In a robot's elbow, this wheel turns the hollow shaft that rolls the wrist. Measure from the face of the ball bearing behind it (6013 2RS, 65 × 100 × 18 mm), whose inner ring it must locate. The shaft's spline has 62 teeth of module 1 at 25°, engages from 16 to 50 mm, and a circlip closes it at 50 mm. The driving pinion has 25 teeth of module 2 at 20°, lies between 32 and 51 mm, and stands 105 mm off the shaft's axis. A fixed ring of 94 mm bore surrounds the first 3 mm, and the case is 170 mm across inside. Peak torque is 73 N m, speed about 1,000 rpm, in grease. Annual quantity: 3,000.

A 105 mm centre distance at module 2 means 105 teeth in the pair, so this wheel has 80 and a tip diameter of 164 mm, 3 mm clear of the case.

The tooth force is 73 / 0.080 = 0.9 kN. On an 18 mm face that gives 915 / (18 × 2 × 0.43) = 59 MPa of bending, so size is set by the ratio and not by strength. I take 16MnCr5, case-hardened for wear.

The teeth start 32 mm from the bearing. A 76 mm hub fills that distance and bears on the inner ring, so the circlip holds gear and bearing together with no loose spacer. It passes the fixed ring with 9 mm all round.

The spline is broached through the full 50 mm in one stroke; 34 mm of it engages. The blank is turned first and the outer teeth are hobbed.

CAD program (CadQuery, mm):

```python
"""Roll gear. z counts along the shaft from the elbow's axis: the bearing's face is at z = 234, and distances from it run toward lower z, to the circlip at z = 184."""

import math
import cadquery as cq

LEAD_IN = 0.5
CASE_FRONT = 240
WRIST_MODULE = 2
WRIST_FACE = 18
WHEEL_TEETH = 80
START = 184
HUB_D = 76
FOREARM_SPIGOT = 6
SPLINE = (1, 62)  # module, teeth
SPLINE_ANGLE = 25
BACKLASH = 0.05


def polar(r, angle):
    return r * math.cos(math.radians(angle)), r * math.sin(math.radians(angle))


def half_gap(module, teeth, r, angle, backlash):
    """Half the angle between two involute teeth at radius r."""
    pitch, pressure = module * teeth / 2, math.radians(angle)
    roll = math.acos(pitch * math.cos(pressure) / r)
    return math.degrees((math.pi * module / 2 + backlash) / (2 * pitch) + math.tan(roll) - roll - math.tan(pressure) + pressure)


def flank(module, teeth, gap, side, angle, backlash, headroom):
    """Root, middle and tip of the involute on one side of a gap; gap 0 lies on +x."""
    pitch = module * teeth / 2
    root, tip = pitch - 1.25 * module, pitch + module + headroom
    return [polar(r, 360 * gap / teeth + side * half_gap(module, teeth, r, angle, backlash)) for r in (root, (root + tip) / 2, tip)]


def draw_gear(sketch, module, teeth, angle=20, backlash=BACKLASH, headroom=0):
    """Add a gear's closed outline to a workplane."""
    for k in range(teeth):
        rising = flank(module, teeth, k, 1, angle, backlash, headroom)
        falling = flank(module, teeth, k + 1, -1, angle, backlash, headroom)
        sketch = sketch.lineTo(*rising[0]) if k else sketch.moveTo(*rising[0])
        sketch = sketch.threePointArc(rising[1], rising[2]).lineTo(*falling[2]).threePointArc(falling[1], falling[0])
    return sketch.close()


FOREARM_START = CASE_FRONT - FOREARM_SPIGOT
WHEEL_END = START + WRIST_FACE
tip_r = WRIST_MODULE * (WHEEL_TEETH + 2) / 2
hub_r = HUB_D / 2
bore_r = (SPLINE[0] * (SPLINE[1] - 2) + 0.3) / 2

# Free edges get a lead-in
blank = (
    cq.Workplane("XZ")
    .polyline([
        (tip_r - LEAD_IN, START),
        (tip_r, START + LEAD_IN),
        (tip_r, WHEEL_END - LEAD_IN),
        (tip_r - LEAD_IN, WHEEL_END),
        (hub_r, WHEEL_END),
        (hub_r, FOREARM_START - LEAD_IN),
        (hub_r - LEAD_IN, FOREARM_START),
        (bore_r + LEAD_IN, FOREARM_START),
        (bore_r, FOREARM_START - LEAD_IN),
        (bore_r, START + LEAD_IN),
        (bore_r + LEAD_IN, START),
    ])
    .close()
    .revolve(360, (0, 0, 0), (0, 1, 0))
)

base = cq.Workplane("XY", origin=(0, 0, START))
broach = draw_gear(base, *SPLINE, SPLINE_ANGLE, 0, 0.1).extrude(FOREARM_START - START)

rim = cq.Workplane("XY", origin=(0, 0, START)).circle(WRIST_MODULE * (WHEEL_TEETH / 2 + 2))
hob = draw_gear(rim, WRIST_MODULE, WHEEL_TEETH).extrude(WRIST_FACE)

result = blank.cut(broach).cut(hob)
```
